Over the bench between the excitation tube and the sample well, a beam crosses open air. Please enclose it against light; 600 a year.

Datum: the point on the bench top below the fold mirror's centre; x to the right, y to the rear. The beam runs 72 mm up.

- It enters from a 32 mm tube ending at x = 0, y = 69, and leaves into the well's wall at x = -134, y = 0. At each place a foam ring, 26 mm inside and 4 mm thick, wants 3 mm of gap.
- A photodiode in an M12 housing with a nut looks rearwards from the front side at x = -86, 72 mm up.
- The optics inside fill x -106 to 37, y -38 to 20, and 99.5 mm of height.
- A fan hangs 111 mm up, from x = 26 rightwards. A wall stands at x = 55. The well's sill reaches rightwards to x = -110, 131 mm up.
- The bench has M4 threads at (-56, -71), (24, -71) and (-36, 76).

It must lift off for alignment.

It is a hood, open below, so it lifts off all the optics at once. The well's sill and the fan overhang its ends, so the well and the fan have to come out first. I fold it from 1.2 mm DC01 steel and coat it matt black inside and out.

The outside is 177 x 127 x 109 mm. The left face stands at x = -131 and the rear one at y = 66, which leaves the foam rings their 3 mm. The roof passes 2 mm under the fan. Inside there are 107.8 mm of height over optics of 99.5, room for a 6 mm foam lining that shuts the reliefs at the roof's corners. At the corners the side walls stop 0.2 mm short of the front and rear ones, and at both ends of each bench tab the bend relief leaves a hole 1.2 mm wide and 4.2 mm high. Left open, these four slits and four holes would let light through to the beam, so I fill all eight with black neutral-cure silicone, put in after coating and flush with the lower edge. It cures for a day before the hood goes on, so that it neither sticks to the bench nor fogs the mirrors.

The two beam openings are 24 mm, smaller than the foam rings' 26 mm bore, so foam can't hang into the light. The photodiode's hole is 12.3 mm.

Two outward tabs take the bench screws, a wide one in front for two and a narrow one behind, where a screwdriver reaches them from above. Their 5 mm holes let the hood settle against the foam.

The part in CadQuery (millimetres):

```python
"""Transfer box: a hood, open below, so the "floor" in this program is its roof.

The brief's datum lies at x = 106, y = -119, z = 76 here.
"""

import cadquery as cq

THIN, THICK, WALL = 1.2, 2, 3
PLINTH_LOW = 18
PAN = PLINTH_LOW + WALL
DECK = PAN + THICK
POST_H = 45
BENCH_T, AXIS = 8, 72
BENCH_LOW = DECK + POST_H
BENCH = BENCH_LOW + BENCH_T
BEAM = BENCH + AXIS
CELL_Y = -119
EXCITER_X = 106
RING_SET = 3
LINER_X = (-279, -28)
LINER_Y = (-234, -53)
BOX_X = (LINER_X[1] + RING_SET, 152)
BOX_Y = (-180, LINER_Y[1])
BOX_TOP = 185
BOX_SCREWS = [(50, BOX_Y[0] - 10), (130, BOX_Y[0] - 10), (70, BOX_Y[1] + 10)]
SPLITTER_X = 20


def block(xs, ys, zs):
    size = [abs(b - a) for a, b in (xs, ys, zs)]
    return cq.Workplane("XY").box(*size, centered=False).translate((min(xs), min(ys), min(zs)))


def tab(body, xs, wall, out):
    """A flange of one bend, with a relief at each side."""
    bend, end, deep = wall - out * THIN, wall + out * 17, 3.5 * THIN
    corner = "|X and <Z and " + ("<Y" if out > 0 else ">Y")
    relief = block((xs[0] - THIN, xs[1] + THIN), (bend - deep, bend + deep), (BENCH - deep, BENCH + deep))
    outer = block(xs, (bend, end), (BENCH, BENCH + 9)).edges(corner).fillet(2 * THIN)
    inner = block(xs, (wall, end), (BENCH + THIN, BENCH + 9)).edges(corner).fillet(THIN)
    return body.cut(relief).union(outer.cut(inner))


def tray(xs, ys, floor, rim, t):
    """A floor with four folded walls that lap at the corners."""
    inset = 2.5 * t
    (x0, x1), (y0, y1) = xs, ys

    # Two folded channels, crossing at the floor
    along_y = (
        block(xs, (y0 + inset, y1 - inset), (rim, floor)).edges("|Y and >Z").fillet(2 * t)
        .cut(block((x0 + t, x1 - t), (y0 + inset, y1 - inset), (rim, floor - t)).edges("|Y and >Z").fillet(t))
    )
    along_x = (
        block((x0 + inset, x1 - inset), ys, (rim, floor)).edges("|X and >Z").fillet(2 * t)
        .cut(block((x0 + inset, x1 - inset), (y0 + t, y1 - t), (rim, floor - t)).edges("|X and >Z").fillet(t))
    )
    body = along_y.union(along_x)

    # Walls below the bends, run out to the corners
    walls = (rim, floor - 2 * t)
    for y in (y0, y1 - t):
        body = body.union(block(xs, (y, y + t), walls))
    for x in (x0, x1 - t):
        body = body.union(block((x, x + t), (y0 + t + 0.2, y1 - t - 0.2), walls))
    return body


# After coating, black silicone fills the four corner slits and the four reliefs beside the tabs
front, rear = BOX_Y
box = tray(BOX_X, BOX_Y, BOX_TOP, BENCH, THIN)
box = tab(box, (38, 142), front, -1)
box = tab(box, (56, 84), rear, 1)

screws = cq.Workplane("XY", origin=(0, 0, BENCH)).pushPoints(BOX_SCREWS).circle(5 / 2).extrude(THIN)
exciter = cq.Workplane("XZ", origin=(EXCITER_X, rear, BEAM)).circle(24 / 2).extrude(THIN)
cell = cq.Workplane("YZ", origin=(BOX_X[0], CELL_Y, BEAM)).circle(24 / 2).extrude(THIN)
splitter = cq.Workplane("XZ", origin=(SPLITTER_X, front, BEAM)).circle(12.3 / 2).extrude(-THIN)

result = box.cut(screws).cut(exciter).cut(cell).cut(splitter)
```
